Two of these end the swing of a robot's lower arm, one each way.

- Seat: a flat on the arm, 200 mm from the shoulder axis and 30 mm wide radially, with an M6 thread 14 deep in its middle. A wall stands square to the seat, 15.5 mm from the thread's centre.
- A ledge on the turret meets the pad flat. At the stop angle it is 25 mm from the seat.
- Radial room: from 180 to 220 mm from the shoulder axis.
- It must bear the stretched, loaded arm resting on it, 4.2 kN m about the shoulder, without damage.
- In a full-speed overrun it takes the 0.9 kJ that the brake leaves. It may be ruined by that, but the ledge may not reach anything of steel.
- Exchange with one hand tool. Oil and grease are about.
- 600 a year.

The resting arm presses with 4.2 kN m / 0.2 m = 21 kN. Rubber would need far more area than the seat offers, and steel would pass the shock on to the castings. Polyamide 6 yields at about 85 MPa and crushes steadily, so I use it as a fuse.

A block of 30 x 30 x 25 mm, less its screw hole, has 790 mm² of face: 27 MPa at rest. In a crash it gives way at 85 × 790 = 67 kN and uses up 0.9 kJ in about 13 mm. Nearly 12 mm then remains. The M6 button head sits in an 11 mm counterbore, 4 mm above the seat, so its top is only 7.3 mm up and stays clear.

Nylon creeps under a screw, so the counterbore's 3 mm floor has a 9 mm hole for a flanged steel sleeve, which the screw clamps. The block's side is 0.5 mm from the seat's wall, which keeps it from turning. Sawn bar and simple milling do for this shape.

The model, in build123d:

```python
"""Stop pad. A polyamide block; its screw bears on a flanged steel sleeve that is pressed into its floor."""

import math
from dataclasses import dataclass, replace
from build123d import *

STOCK = 3  # left on cast faces that are machined
LEAD_IN = 0.5
SEAL_LEAD_IN = (2.5, 20)  # depth and angle, in each bore that an O-ring is pushed into
GROOVE_DEPTH = 2
CLEAR = {3: 3.4, 4: 4.5, 5: 5.5, 6: 6.6, 8: 9, 10: 11, 12: 13.5, 16: 17.5, 20: 22}
COUNTERBORE = {3: 6.5, 4: 8, 5: 10, 6: 11, 8: 15, 10: 18, 12: 20, 16: 26}
DRILL_POINT = 140
CENTRE = [(0, 0)]


def tan(angle):
    return math.tan(math.radians(angle))


def oblong(x0, x1, y0, y1, radius=0):
    return [(x0, y0, radius), (x1, y0, radius), (x1, y1, radius), (x0, y1, radius)]


def block_outline(size, radius):
    return oblong(-size[0] / 2, size[0] / 2, -size[1] / 2, size[1] / 2, radius)


@dataclass(frozen=True)
class Side:
    """A face of a piece, square to an axis. Points on it are (y, z), (x, z) or (x, y)."""
    way: str  # out of the metal
    level: float

    @property
    def normal(self):
        return Vector(*(int(self.way[0] + "1") * (axis == self.way[1]) for axis in "XYZ"))

    def point(self, at=(0, 0), out=0):
        place = list(at[:2])
        place.insert("XYZ".index(self.way[1]), self.level)
        return Vector(*place) + self.normal * out

    def place(self, at=(0, 0), out=0):
        return Plane(self.point(at, out), x_dir=(0, 1, 0) if self.way[1] == "X" else (1, 0, 0), z_dir=self.normal).location


def outline(points):
    """A sketch through corners (x, y) or (x, y, radius)."""
    area = sum(a[0] * b[1] - b[0] * a[1] for a, b in zip(points, [*points[1:], points[0]]))
    with BuildSketch() as sketch:
        Polygon(*(p[:2] for p in (points if area > 0 else points[::-1])), align=None)
        for x, y, *radius in points:
            if radius and radius[0]:
                fillet(sketch.vertices().sort_by_distance((x, y, 0))[0], radius[0])
    return sketch.sketch


def prism(points, side, height, taper=0):
    """The outline on that side, drawn out of it by height."""
    plane = {"X": Plane.YZ.offset(side.level), "Y": Plane.XZ.offset(-side.level), "Z": Plane.XY.offset(side.level)}[side.way[1]]
    with BuildPart() as part:
        extrude(plane * outline(points), amount=height, dir=side.normal, taper=taper)
    return part.part


def revolved(points, axis="Z", at=(0, 0)):
    """The half section (radius, length along the axis, corner radius), turned about an axis through at."""
    with BuildPart() as part:
        revolve(Plane.XZ * outline(points), axis=Axis.Z)
    return part.part.moved(Side("+" + axis, 0).place(at))


def seal_mouth(radius, level, inward):
    """The lead-in of a bore for an O-ring, from the face to the wall."""
    depth, angle = SEAL_LEAD_IN
    return [(radius + depth * tan(angle), level), (radius, level + inward * depth)]


@dataclass(frozen=True)
class Holes:
    """Drilled, tapped or reamed from a side. head: diameter and height of the counterbore above that side."""
    side: Side
    at: list
    d: float
    depth: float
    kind: str = "drill"
    head: tuple = None
    pitch: float = 0

    @property
    def drill(self):
        return {"drill": self.d, "ream": self.d - (0.2 if self.d <= 13 else 0.5), "tap": round(self.d - self.pitch + 0.01, 1)}[self.kind]

    @property
    def drill_depth(self):
        return self.depth + {"drill": 0, "ream": 2 if self.d > 3 else 0.6, "tap": 2 * self.pitch}[self.kind]

    def solids(self):
        r, core, deep = self.d / 2, self.drill / 2, self.drill_depth
        top = [(0, self.head[1]), (self.head[0] / 2, self.head[1]), (self.head[0] / 2, 0)] if self.head else [(0, 0)]
        step = [(r, -self.depth), (core, -self.depth)] if self.kind != "drill" else []
        hole = revolved([*top, (r, 0), *step, (core, -deep), (0, -deep - core / tan(DRILL_POINT / 2))])
        return [hole.moved(self.side.place(p)) for p in self.at]

    def places(self, out=0):
        return [self.side.place(p, out) for p in self.at]

    def threads(self):
        return [{"male": False, "d": self.d, "pitch": self.pitch, "from": self.side.point(p), "to": self.side.point(p, -self.depth)} for p in self.at]


def clearance(side, at, size, depth, sunk=0):
    return Holes(side, at, CLEAR[size], depth + 0.5, head=(COUNTERBORE[size], sunk) if sunk else None)


@dataclass(frozen=True)
class Bore:
    """A round seat that opens on a side. cored: the hole that is there before; fit: it locates something, and has a lead-in;
    sealed: an O-ring is pushed into it."""
    side: Side
    d: float
    depth: float
    cored: float = 0
    at: tuple = ((0, 0),)
    fit: bool = True
    sealed: bool = False

    def solids(self):
        r = self.d / 2
        mouth = seal_mouth(r, 0, -1) if self.sealed else [(r + LEAD_IN, 0), (r, -LEAD_IN)] if self.fit else [(r, 0)]
        seat = revolved([(0, 0), *mouth, (r, -self.depth), (0, -self.depth)])
        return [seat.moved(self.side.place(p)) for p in self.at]


@dataclass(frozen=True)
class Flat:
    """All that stands up to height above a side is milled away, inside an outline or a diameter, but for a spigot."""
    side: Side
    within: object
    height: float = STOCK
    at: tuple = ((0, 0),)
    spigot: float = 0
    cored: float = 0

    def solids(self):
        if isinstance(self.within, list):
            return [prism(self.within, self.side, self.height + 0.5)]
        r, inner, top = self.within / 2, self.spigot / 2, self.height
        tip = [(inner - LEAD_IN, top + 0.5), (inner - LEAD_IN, top), (inner, top - LEAD_IN)] if inner else [(0, top + 0.5)]
        room = revolved([(inner, 0), (r, 0), (r, top + 0.5), *tip])
        return [room.moved(self.side.place(p)) for p in self.at]


@dataclass(frozen=True)
class Pocket:
    """Milled down to a side, inside an outline."""
    side: Side
    within: list
    height: float

    def solids(self):
        return [prism(self.within, self.side, self.height + 0.5)]


@dataclass(frozen=True)
class Undercut:
    """A ring between two diameters that a disc cutter faces behind a flange."""
    side: Side
    between: tuple
    height: float

    def solids(self):
        return [revolved(oblong(self.between[0] / 2, self.between[1] / 2, 0, self.height + 2)).moved(self.side.place())]


@dataclass(frozen=True)
class Groove:
    """An O-ring's groove along a closed path; its floor is a side that looks up or down."""
    side: Side
    path: Wire
    width: float = 3.175

    def solids(self):
        band = Face(self.path.offset_2d(self.width / 2), [self.path.offset_2d(-self.width / 2)])
        with BuildPart() as room:
            extrude(band.moved(Pos(0, 0, self.side.level)), amount=GROOVE_DEPTH + 0.5, dir=self.side.normal)
        return [room.part]


STOP_PAD = (30, 30, 25)
PAD_CORNER = 4
PAD_SLEEVE = (9, 3)  # diameter and length under its flange


def pad_cuts(size, hole=PAD_SLEEVE):
    d, floor = hole
    return {"screw hole": replace(clearance(Side("+Z", floor), CENTRE, 6, floor, size[2] - floor), d=d)}


size = STOP_PAD
blank = prism(block_outline(size, PAD_CORNER), Side("+Z", 0), size[2])
cuts = pad_cuts(size)

with BuildPart() as part:
    add(blank)
    for kind in (Flat, Pocket, Undercut, Groove, Bore, Holes):
        if tools := [solid for cut in cuts.values() if isinstance(cut, kind) for solid in cut.solids()]:
            add(tools, mode=Mode.SUBTRACT)

result = part.part
```
